Between a flameproof gear enclosure (group IIB, tested at 15 bar) and the machine it drives, this part closes the enclosure and carries the output shaft's inner ball bearing, 10 × 26 × 8 mm, under 630 N of radial load. Taking the shaft's axis and the machine's 90 × 110 mm face as datum, with y toward the motor and the face from y = −26 to 84 mm, the machine has a 32 mm bore on the axis, 10 mm deep to a bearing shim that pushes out with 3.1 kN under the motor and with 6.0 kN when a hand key drives the machine against its end stop; the enclosure's face is 8 mm off, with a 76 mm bore centred 19 mm toward the motor and chamfered 0.8 mm; the bearing lies at 20.5 to 28.5 mm and a gear begins at 29 mm. It also holds a flanged 18 mm shaft bush, 25.5 mm long, and a 12 × 20 × 4 mm lip seal on the machine's side, and M5 screws pass at (±36, −12) and (±38.5, 77.5) mm; 900 a year, used in wet coal dust. On 300 of them the machine is a 12 mm bracket that ends at y = 34 mm: two M5 screws through it reach 8 mm into the cover at (±30, 22) mm, and the screws at (±38.5, 77.5) mm take nuts.

The joint needs at least 12.5 mm of close metal that no seal interrupts. So a 20 mm spigot enters the 76 mm bore with 0.06 mm of play, and its O-ring groove starts 15.5 mm from the shoulder. Less the enclosure's chamfer, 14.7 mm of spigot remains outside the seal. All four through-holes lie outside the spigot, so no screw pierces the flameproof wall.

On the other side a 31.97 mm pilot, 10 mm long with its own O-ring, centres the cover on the machine. Its end backs the shim: 6.0 kN is about 17.5 MPa at the O-ring's groove. The bearing's 26 mm seat and the bush's 18 mm seat are bored in one set-up, because the shaft must run clear of the bush. The lip seal's seat is in the pilot's end.

A356 is light, and sand casting suits a drafted 8 mm plate with a boss on each face at 900 a year. Two extra M5 holes from the machine's side are blind and end within the spigot's metal.

The part in CadQuery (millimetres):

```python
"""Gear cover."""

from math import cos, radians, tan
import cadquery as cq

PITCH = {3: 0.5, 4: 0.7, 5: 0.8, 6: 1, 8: 1.25, 10: 1.5, 12: 1.75, 16: 2}
CLEARANCE = {3: 3.4, 4: 4.5, 5: 5.5, 6: 6.6, 8: 9, 10: 10.5, 16: 18}
DRILL_POINT = 140
BEARING_D = 32
GEAR_BEARING_D = 26
DRAFT = 1.5
CASE_SCREW = 5
FLAME_GAP = 0.06
BOX_W = 90
BOX_LOW = -26
BOX_HIGH = 84
COVER_T = 8
CORNER_R = 6
GEAR_ROOM_D = 76
GEAR_ROOM_Y = 19
PILOT_L, PILOT_PLAY, SPIGOT_L = 10, 0.03, 20
BUSH_D = 18
BUSH_FLANGE_T = 2
BUSH_L = 25.5
LIP_SEAL_D = 20
LIP_SEAL_SEAT = 4.5
COVER_GROOVE_W = 2.5
COVER_GROOVE_DEPTH = 1.55
COVER_GROOVE_Z = 3
COVER_SCREWS, COVER_THREAD = [(-30, 22), (30, 22)], (CASE_SCREW, 10)  # for the machines that are a bracket, in blind holes
FOOT_SCREWS = [(-36, -12), (36, -12)]
EAR_SCREWS = [(-38.5, 77.5), (38.5, 77.5)]  # box and cover to mount, or to two nuts


def half_section(outline, origin=(0, 0, 0)):
    return cq.Workplane("XZ", origin=origin).polyline([(d / 2, z) for d, z in outline]).close()


def core_depth(thread):
    """How deep the tap drill goes under a blind thread."""
    size, depth = thread
    return depth + 3 * PITCH[size]


def tapped_hole(thread):
    size, depth = thread
    drill, core = round(size - PITCH[size], 1), core_depth(thread)
    tip = core + drill / 2 / tan(radians(DRILL_POINT / 2))
    outline = [(0, 0), (size, 0), (size, depth), (drill, depth), (drill, core), (0, tip)]
    return half_section(outline).revolve(360, (0, 0, 0), (0, 1, 0))


BOX_MIDDLE = (BOX_LOW + BOX_HIGH) / 2


def cover_section():
    """The outline of the drive's mount, and of the gear cover on it."""
    return cq.Sketch().rect(BOX_W, BOX_HIGH - BOX_LOW).vertices().fillet(CORNER_R)


def spigot_outline(bore, length, play=FLAME_GAP):
    """A cover's spigot, from its shoulder: flame gap, O-ring groove and lead-in. The flame path runs from the groove, round the shoulder, to the rim."""
    d, root = bore - play, bore - 2 * COVER_GROOVE_DEPTH
    return [(d, 0), (d, length - COVER_GROOVE_Z - COVER_GROOVE_W + 1), (root, length - COVER_GROOVE_Z - COVER_GROOVE_W + 1), (root, length - COVER_GROOVE_Z + 1),
            (d, length - COVER_GROOVE_Z + 1), (d, length - 0.5), (d - 1, length)]


COVER_TOP = COVER_T + SPIGOT_L
BUSH_TOP = LIP_SEAL_SEAT - PILOT_L + BUSH_L
GEAR_BEARING_DEPTH = COVER_TOP - BUSH_TOP + BUSH_FLANGE_T  # the bush's flange lies on the floor of the bearing's seat

spigot = half_section(
    [(0, 0), *spigot_outline(GEAR_ROOM_D, SPIGOT_L), (0, SPIGOT_L)], origin=(0, GEAR_ROOM_Y, COVER_T)
).revolve(360, (0, 0, 0), (0, 1, 0))
pilot = half_section(
    [(0, 0), *[(d, -z) for d, z in spigot_outline(BEARING_D, PILOT_L, PILOT_PLAY)], (0, -PILOT_L)]
).revolve(360, (0, 0, 0), (0, 1, 0))

top = cq.Workplane("XY", origin=(0, 0, COVER_TOP))
pilot_end = cq.Workplane("XY", origin=(0, 0, -PILOT_L))

cover = (
    cq.Workplane("XY", origin=(0, BOX_MIDDLE, 0))
    .placeSketch(cover_section())
    .extrude(COVER_T / cos(radians(DRAFT)), taper=DRAFT)  # the length is measured along the drafted side
    .union(spigot)
    .union(pilot)
    .copyWorkplane(top)
    .pushPoints([(0, 0)])
    .cboreHole(BUSH_D, GEAR_BEARING_D, GEAR_BEARING_DEPTH)
    .faces(">Z")
    .edges(cq.selectors.RadiusNthSelector(0))
    .chamfer(0.4)
    .copyWorkplane(pilot_end)
    .circle(LIP_SEAL_D / 2)
    .cutBlind(LIP_SEAL_SEAT)
    .faces("<Z")
    .edges(cq.selectors.RadiusNthSelector(0))
    .chamfer(0.4)
)
for x, y in COVER_SCREWS:
    cover = cover.cut(tapped_hole(COVER_THREAD).translate((x, y, 0)))
cover = cover.copyWorkplane(top).pushPoints(FOOT_SCREWS + EAR_SCREWS).hole(CLEARANCE[CASE_SCREW])

result = cover
```
